- Bright insert for a black toy wheel, 43 mm across; it must make the wheel's turning visible from 3 m.
- Datum: the seat inside the wheel's well, and the wheel's axis.
- Well: 27.9 mm across, 6.5 mm deep from seat to the wheel's outer face.
- Three flexible nubs stand in to a 26.9 mm circle, their undersides 1.0 mm above the seat. Their tops slope back to the well's wall, which they meet 5 mm above the seat.
- A hollow boss, 4.8 mm outside and 2.6 mm inside, ends at the seat.
- A child snaps the insert in without lining it up, then pushes on its middle with up to 50 N to seat the wheel on its axle.
- It carries no driving load. Annual need: 80,000.

Visibility asks for a strong colour and an open pattern, so this is an orange PP moulding with five forked spokes against the black behind. Colour in the plastic saves painting.

The child should not have to find a position, so the catch is a full round flange, 27.6 mm across and 0.9 mm thick. It passes the nubs by 0.35 mm a side and sits under them with 0.1 mm of play. The nubs' slopes start the snap, and the flange's lower edge is chamfered so that it slides down them; the chamfer alone, 27.0 mm across at its foot, would not enter the nubs' circle. The mould parts at this flange.

The barrel above is 27 mm across. At 6 mm high it ends 0.5 mm inside the wheel's face, where the wheel protects it.

The hub is 5.2 mm across at its back and rests on the boss, so the thumb's push does not bend the spokes. A cap and five small dummy bolts dress it.

The model, in build123d:

```python
"""Wheel centre."""

from math import radians, tan
from build123d import *

LOW = (Align.CENTER, Align.CENTER, Align.MIN)
DRAFT = 0.6  # degrees, on faces along a mould's pull
SLOPE = tan(radians(DRAFT))
LEAD_IN = 0.3
RIM_D = 27
RIM_H = 6
RIM_LIP_R, RIM_STEP, RIM_INNER_R, RIM_FOOT_R = 12.4, 0.7, 11.7, 11.2
FORKS, HUB_H, HUB_R = 5, 2.2, 2.6
FORK_CREST = [(3.9, HUB_H), (6.6, 3.4), (RIM_LIP_R, 3.1)]
FORK_OUTLINE = [(2, 0.8), (4.2, 2.4), (6.3, 3.1), (12, 2.8)]
FORK_WINDOW = [(4.3, 0), (6.6, 1.6), (12.5, 1.4)]
FORK_BLEND = 2
HUB_CAP_R, HUB_CAP_H = 1.9, 0.7
BOLT_R, BOLT_D, BOLT_H = 3.1, 1, 0.3
FLANGE_D, FLANGE_H = 27.6, 0.9  # round, so that it snaps in at any turn

outer = RIM_D / 2
face = outer - RIM_H * SLOPE
with BuildPart() as centre:
    # Forked spokes and hub, dished toward the middle
    with BuildPart(mode=Mode.PRIVATE) as fork:
        with BuildSketch() as outline:
            Polygon(*[(x, -y) for x, y in FORK_OUTLINE], *reversed(FORK_OUTLINE), align=None)
            fillet(outline.vertices().filter_by(lambda v: HUB_R < v.X < RIM_FOOT_R), FORK_BLEND)
        extrude(amount=RIM_H, taper=2 * DRAFT)
        with BuildSketch() as window:
            Polygon(FORK_WINDOW[0], *[(x, -y) for x, y in FORK_WINDOW[1:]], *reversed(FORK_WINDOW[1:]), align=None)
            fillet(window.vertices().group_by(Axis.X)[1], FORK_BLEND)
            fillet(window.vertices().group_by(Axis.X)[0], FORK_BLEND / 2)
        extrude(amount=RIM_H, taper=-2 * DRAFT, mode=Mode.SUBTRACT)
    with PolarLocations(0, FORKS):
        add(fork.part)
    Cone(HUB_R, HUB_R - 2 * RIM_H * SLOPE, RIM_H, align=LOW)
    with BuildSketch(Plane.XZ) as dish:
        Polygon((0, 0), (RIM_LIP_R, 0), *reversed(FORK_CREST), (0, HUB_H), align=None)
        fillet(dish.vertices().group_by(Axis.Y)[-1], 2 * FORK_BLEND)
    revolve(axis=Axis.Z, mode=Mode.INTERSECT)
    # Barrel with its stepped lip, and the flange at its back
    with BuildSketch(Plane.XZ) as barrel:
        flange = [(FLANGE_D / 2 - LEAD_IN, 0), (FLANGE_D / 2, LEAD_IN), (FLANGE_D / 2, FLANGE_H), (outer, FLANGE_H)]
        Polygon((RIM_FOOT_R, 0), *flange, (face, RIM_H), (RIM_LIP_R, RIM_H), (RIM_LIP_R - 0.1, RIM_H - RIM_STEP), (RIM_INNER_R, RIM_H - RIM_STEP), align=None)
        fillet(barrel.vertices().group_by(Axis.Y)[-1], LEAD_IN)
    revolve(axis=Axis.Z)
    # Hub cap and dummy bolts
    with BuildSketch(Plane.XZ) as cap:
        with Locations((0, HUB_H)):
            Rectangle(HUB_CAP_R, HUB_CAP_H, align=Align.MIN)
        fillet(cap.vertices().group_by(Axis.Y)[-1].sort_by(Axis.X)[-1], HUB_CAP_H - 0.1)
    revolve(axis=Axis.Z)
    with Locations((0, 0, HUB_H)), PolarLocations(BOLT_R, FORKS):
        Cylinder(BOLT_D / 2, BOLT_H, align=LOW)

result = centre.part
```
